Background: a rail cart's deck overhangs its main girders. Short arms tie the outer skirt to them and hold up the deck's edge.

Requirements, with heights from the frame's underside:
- Bridge the 430 mm between the girder's upright side and the inner face of the skirt's web.
- Carry a deck stringer, 50 wide, at mid-length; its underside is at 150.
- Stay out of the lowest 25 mm at the skirt, where its rolled flange tapers into a root radius.
- Worst load: when the empty cart hangs on two slings, one arm takes 9.3 kN upward at the skirt.
- All joints are made before painting.
- 600 a year.

Treated as a cantilever from the girder, the arm sees 9.3 kN × 0.43 m = 4.0 kN m. A channel 120 deep with 60 × 8 flanges has 63 cm³, so the stress is 64 MPa, easy for S235.

The depth follows from the two heights. The top must meet the stringer at 150; 120 below that, the arm ends 30 above the frame's underside. It therefore passes over the skirt's tapered flange and root, and its end can be sawn square. An arm 140 deep would need a notch, 600 times a year.

A channel also leaves one side open, so the welder reaches both faces of the web at each end. The flat upper flange gives the stringer a 60 mm seat.

The part in build123d (millimetres):

```python
"""Outrigger. It lies along z, its back on y = 0; x points up, and x = 0 is 90 above the frame's underside."""

from build123d import *

BEARING_X = 585
DECK_W = 2200
BEAM_WALL = 10
GIRDER_W = 150
CROSS_FLANGE = 60
CROSS_WALL = 8
OUTRIGGER_H = 120  # it stays 30 over the side channel's underside, clear of a rolled flange's taper and root
OUTRIGGER_L = DECK_W / 2 - BEAM_WALL - BEARING_X - GIRDER_W / 2
width = OUTRIGGER_H
flange = CROSS_FLANGE
wall = CROSS_WALL
length = OUTRIGGER_L

with BuildPart() as bar:
    with BuildSketch():
        Rectangle(width, flange, align=(Align.CENTER, Align.MIN))
        with Locations((0, wall)):
            Rectangle(width - 2 * wall, flange, align=(Align.CENTER, Align.MIN), mode=Mode.SUBTRACT)
    extrude(amount=length / 2, both=True)

result = bar.part
```
